- Job: one long side of the six-sided floor frame under a moving test deck. Six a year.
- Datum: the beam's middle. The outer side is 1,480 mm long.
- At each end it meets a short beam of hollow section, 100 mm wide and 150 mm high, at a 60° turn. The pieces are welded.
- Two valves stand on top, centred 330 mm to each side of the middle. Each has two M5 screws, 70 mm apart along the beam.
- Lifting lugs are welded to the outer face at ±640 mm, and leg plates on top at both ends. On two of the three beams a cross beam meets the inner face 344 mm from the middle.
- Load: a deck leg pushes up to 31 kN at a corner, 22 kN of it level. An uneven floor may put the full 31 kN at mid-span.
- Outdoors, in salt spray; painted with the frame.

The neighbours settle the outside, 100 × 150 mm, so the wall is my main choice. I take S355 hollow section with a 5 mm wall. As a tie it carries 22 kN on about 2,400 mm², only 9 MPa. The hard case is the uneven floor: 31 kN in the middle of the 1,365 mm inner length gives 10.6 kN m, or about 110 MPa. That is safe without a heavier wall.

Both ends are sawn at 30°, half of the corner's turn, so equal faces meet at the weld and the frame closes without end plates.

The 5 mm wall also holds the valves' M5 threads, with six turns each, so the beam needs no welded nuts. The four holes lie at ±295 and ±365 mm on the top's centre line. They are drilled in a jig, which suits six beams a year.

The model, in CadQuery:

```python
"""Floor long beam."""

from math import radians, tan
import cadquery as cq

TAN30 = tan(radians(30))

FLOOR_LONG = 1480
FLOOR_SECTION = (100, 150, 5)
LEG_VALVE_AT, LEG_VALVE_PITCH = 330, 70  # along the long floor beams


def ring_beam(side, section):
    """A beam of a triangular frame with cut corners, mitred at both ends; +y is outward."""
    w, h, wall = section
    half = (side - w * TAN30) / 2
    length = side + 2 * w  # before the saw cuts
    bore = cq.Workplane("XY").box(length, w - 2 * wall, h - 2 * wall).edges("|X").fillet(wall)
    tube = cq.Workplane("XY").box(length, w, h).edges("|X").fillet(2 * wall).cut(bore)
    long, short = half + w * TAN30, half - w * TAN30
    mitred = (
        cq.Workplane("XY")
        .polyline([(-short, -w), (short, -w), (long, w), (-long, w)])
        .close()
        .extrude(h, both=True)
    )
    return tube.intersect(mitred)


w, h, wall = FLOOR_SECTION
screws = [(x + dx * LEG_VALVE_PITCH / 2, 0) for x in (-LEG_VALVE_AT, LEG_VALVE_AT) for dx in (-1, 1)]
beam = (
    ring_beam(FLOOR_LONG, FLOOR_SECTION)
    .copyWorkplane(cq.Workplane("XY", origin=(0, 0, h / 2)))
    .pushPoints(screws)
    .hole(5, wall + 1)
)

result = beam
```
